Fixed housing of an open, air-cooled propeller motor; 1,500 a year. Heights in mm from the aircraft's plate.

- Aircraft: four M4 on a 32 circle; four M3 on 30 and four on 50, at 45° to the M4.
- Bearings, 24 outside: one at 3 to 8, pressed; one at 20 to 25, sliding on a spring washer 0.5 high; a 21.6 collar turns between.
- Stator: bore 77, at 12 to 22, bonded; 2.5 key pin on its bore at 225°. Its wiring hangs to 6.3 between radii 40.9 and 44.2.
- Rotor: outer ring from 11 up, radius 56 to 57.8; hub underside at 25.5, with a skirt of 28 bore down to 23.5. It may sink 0.3.
- Lead block at 45°, out from radius 47.9: 19.6 wide from 1.5 to 8.5, 18 wide to 9.7; ears 27 wide rest at 6, inside radius 56.4.
- Loads: 6 N m; 168 N axially, either way.
- Rain, dust, -20 to 40 °C.

The two bearing seats and the stator seat must share one axis, so I turn all three in one chucking from 7075-T6 bar, then mill the windows and anodise.

A step of 22 bore separates the bearings. It takes thrust from the lower one and carries the washer under the upper one. The tube ends at 24.7, 0.8 below the hub, so a sinking rotor stays clear.

Eight spokes, 4 wide and 8 deep, join the tube to the stator seat, with air windows between them. At 6 N m each takes about 21 N at its outer end. Over 16.6 mm that bends a plain one to 16 N/mm².

Where the outer M3 holes leave 0.5 mm on each side, it is about 18: the weak spot.

A channel down to 3.3 clears the wiring. The rim stops at 10, 1 mm below the rotor. Its gap narrows from 19.7 to 18.1 above 8.5, so the block snaps in.

The part in build123d (millimetres):

```python
"""Base."""

from math import cos, hypot, radians, sin, tan
from build123d import *

EDGE = 0.3  # broken edges and lead-ins
GLUE = 0.05  # bond line
BEARING_D = 24
BEARING_W = 5
LOWER_BEARING_Z, UPPER_BEARING_Z = 3, 20
UPPER_BEARING_TOP = UPPER_BEARING_Z + BEARING_W
BEARING_SEAT_D = BEARING_D - 0.01  # the middle of M7: the thin ring keeps its clearance in the cold
FLOATING_SEAT_D = BEARING_D + 0.01  # H6, greased
WAVE_FITTED = 0.5
STEP_TOP = UPPER_BEARING_Z - WAVE_FITTED
BASE_R = 58.5
FACE_R = 39.5  # flat mounting face
CONE_ANGLE = 12
RIM_ROUND = 1
RIM_BORE_R, RIM_Z = 56.5, 10
RIB_Z = 6  # inner face of the outer ribs
CHANNEL_R, CHANNEL_Z = 45, 3.3  # clears the winding's harness
SHOULDER_R = 39.7  # under the stator's yoke
SEAT_BORE_R, SEAT_RELIEF_W = 36.3, 0.8
SPOKE_Z = 8
TUBE_R, STEP_R = 13.4, 11  # bearing tube and the step between the bearings
TUBE_Z = UPPER_BEARING_TOP - 0.3  # clears the hub when the wave washer lies flat
RECESS_CHAMFER = 1
SPOKES, SPOKE_W, RIB_W = 8, 4, 4.8
INNER_WINDOW = (19, 35.6)
OUTER_WINDOW = (44.5, 56)
WINDOW_CORNER = 2
MOUNTS = [(4, 32, 0), (3, 30, 45), (3, 50, 45)]
MOUNT_HOLES, MOUNT_CHAMFER = 4, 0.1
LEAD_ANGLE = 45
LEAD_RIB_ANGLE = 12.5  # a rib on each side of the lead window
LEAD_WINDOW_R, LEAD_WINDOW_W, LEAD_WINDOW_CORNER = 47.8, 20.4, 3
BLOCK_W = 19.6
BLOCK_SHOULDER_Z = 8.5
NECK_W = 18
LEAD_POCKET_X, LEAD_POCKET = 46.5, (9, 20, 2.5)  # from the channel to the window: length, width, corner
BLOCK_PLAY = 0.1
NOTCH_W, RIM_GAP_W = BLOCK_W + BLOCK_PLAY, NECK_W + BLOCK_PLAY
STATOR_BORE_R = 38.5
STACK_Z, SHEETS, SHEET_T = 12, 50, 0.2
STACK_H = SHEETS * SHEET_T
STACK_TOP = STACK_Z + STACK_H
KEY_D, KEY_ANGLE = 2.5, 225  # dowel between seat and yoke
RELIEF_DEPTH = 0.2
SPACER_Z = LOWER_BEARING_Z + BEARING_W
UP = (Align.CENTER, Align.CENTER, Align.MIN)


def polar(r, angle):
    return r * cos(radians(angle)), r * sin(radians(angle))


def cone_z(r):
    """Height of the base's outer face at that radius."""
    return max(r - FACE_R, 0) * tan(radians(CONE_ANGLE))


def window(radii, start, end, corner, inset=0):
    """The opening between two radial bars, each given as (angle, width); inset makes it smaller all round."""
    with BuildSketch() as opening:
        Polygon((0, 0), polar(2 * radii[1], start[0]), polar(2 * radii[1], end[0]), align=None)
        Circle(radii[1] - inset, mode=Mode.INTERSECT)
        Circle(radii[0] + inset, mode=Mode.SUBTRACT)
        for angle, width in (start, end):
            Rectangle(4 * radii[1], width + 2 * inset, rotation=angle, mode=Mode.SUBTRACT)
        if corner > inset:
            fillet(opening.vertices(), corner - inset)
    return opening.sketch


def inner_window(inset=0):
    return window(INNER_WINDOW, (0, SPOKE_W), (360 / SPOKES, SPOKE_W), WINDOW_CORNER, inset)


def outer_windows(inset=0):
    """Six full windows, and a short one on each side of the leads."""
    ribs = [LEAD_ANGLE + k * 360 / SPOKES for k in range(1, SPOKES)]
    ribs = [LEAD_ANGLE + LEAD_RIB_ANGLE, *ribs, LEAD_ANGLE + 360 - LEAD_RIB_ANGLE]
    return [window(OUTER_WINDOW, (a, RIB_W), (b, RIB_W), WINDOW_CORNER, inset) for a, b in zip(ribs, ribs[1:])]


def lead_window(inset=0):
    with BuildSketch() as opening:
        Rectangle(BASE_R, LEAD_WINDOW_W - 2 * inset, align=(Align.MIN, Align.CENTER))
        Circle(OUTER_WINDOW[1] - inset, mode=Mode.INTERSECT)
        Circle(LEAD_WINDOW_R + inset, mode=Mode.SUBTRACT)
        if LEAD_WINDOW_CORNER > inset:
            fillet(opening.vertices(), LEAD_WINDOW_CORNER - inset)
    return opening.sketch


def lead_pocket(inset=0):
    length, width, corner = LEAD_POCKET
    with BuildSketch() as pocket:
        with Locations((LEAD_POCKET_X, 0)):
            Rectangle(length - 2 * inset, width - 2 * inset)
        if corner > inset:
            fillet(pocket.vertices(), corner - inset)
    return pocket.sketch


def corners(sketch, *points):
    """The corners of a turned section that lie at these (r, z)."""
    return [sketch.vertices().sort_by_distance((r, z, 0))[0] for r, z in points]


seat_r, bore_r, floating_r = STATOR_BORE_R - GLUE, BEARING_SEAT_D / 2, FLOATING_SEAT_D / 2
lead_plane = Plane.XY.rotated((0, 0, LEAD_ANGLE))
with BuildPart() as base:
    with BuildSketch(Plane.XZ) as section:
        Polygon((bore_r, 0), (FACE_R, 0), (BASE_R, cone_z(BASE_R)), (BASE_R, RIM_Z), (RIM_BORE_R, RIM_Z),
                (RIM_BORE_R, RIB_Z), (CHANNEL_R, RIB_Z), (CHANNEL_R, CHANNEL_Z), (SHOULDER_R, CHANNEL_Z),
                (SHOULDER_R, STACK_Z), (seat_r, STACK_Z), (seat_r, STACK_TOP), (SEAT_BORE_R, STACK_TOP),
                (SEAT_BORE_R, SPOKE_Z), (TUBE_R, SPOKE_Z), (TUBE_R, TUBE_Z), (floating_r, TUBE_Z),
                (floating_r, STEP_TOP), (STEP_R, STEP_TOP), (STEP_R, SPACER_Z), (bore_r, SPACER_Z), align=None)
        with Locations((seat_r, STACK_Z)):
            Rectangle(2 * RELIEF_DEPTH, SEAT_RELIEF_W, align=(Align.CENTER, Align.MIN), mode=Mode.SUBTRACT)
        fillet(corners(section, (BASE_R, cone_z(BASE_R))), RIM_ROUND)
        chamfer(corners(section, (bore_r, 0)), RECESS_CHAMFER)
        chamfer(corners(section, (floating_r, TUBE_Z), (seat_r, STACK_TOP), (BASE_R, RIM_Z)), EDGE)
    revolve(axis=Axis.Z)
    # Cooling windows, their edges broken on the mounting side
    inner, outer = inner_window(), outer_windows()
    with BuildSketch():
        with PolarLocations(0, SPOKES):
            add(inner)
        add(outer)
    extrude(amount=RIM_Z, mode=Mode.SUBTRACT)
    flat = base.faces().sort_by(Axis.Z)[0]
    cone = base.faces().filter_by(GeomType.CONE).sort_by(SortBy.AREA)[-1]
    rims = [w for face in (flat, cone) for w in face.wires() if hypot(*list(w.bounding_box().center())[:2]) > bore_r]
    chamfer([e for w in rims for e in w.edges()], EDGE)
    # Lead window, the notch that seats the block, the narrower gap by which it drops in, and the way to it from the channel
    exit_window, exit_pocket = lead_window(), lead_pocket()
    with BuildSketch(lead_plane):
        add(exit_window)
    extrude(amount=RIM_Z, mode=Mode.SUBTRACT)
    with Locations(lead_plane * Pos(BASE_R, 0, 0)):
        Box(2 * (BASE_R - LEAD_WINDOW_R - LEAD_WINDOW_CORNER), NOTCH_W, BLOCK_SHOULDER_Z, align=UP, mode=Mode.SUBTRACT)
        Box(2 * (BASE_R - LEAD_WINDOW_R - LEAD_WINDOW_CORNER), RIM_GAP_W, RIM_Z, align=UP, mode=Mode.SUBTRACT)
    with BuildSketch(lead_plane.offset(CHANNEL_Z)):
        add(exit_pocket)
    extrude(amount=RIB_Z - CHANNEL_Z, mode=Mode.SUBTRACT)
    # Half of the key pin's hole
    with Locations((*polar(STATOR_BORE_R, KEY_ANGLE), STACK_Z)):
        Cylinder(KEY_D / 2 + GLUE, STACK_H, align=UP, mode=Mode.SUBTRACT)
    for thread, circle, angle in MOUNTS:
        with Locations(Plane((0, 0, 0), (1, 0, 0), (0, 0, -1))), PolarLocations(circle / 2, MOUNT_HOLES, -angle):
            CounterSinkHole(thread / 2, thread / 2 + MOUNT_CHAMFER, SPOKE_Z, counter_sink_angle=90)

result = base.part
```
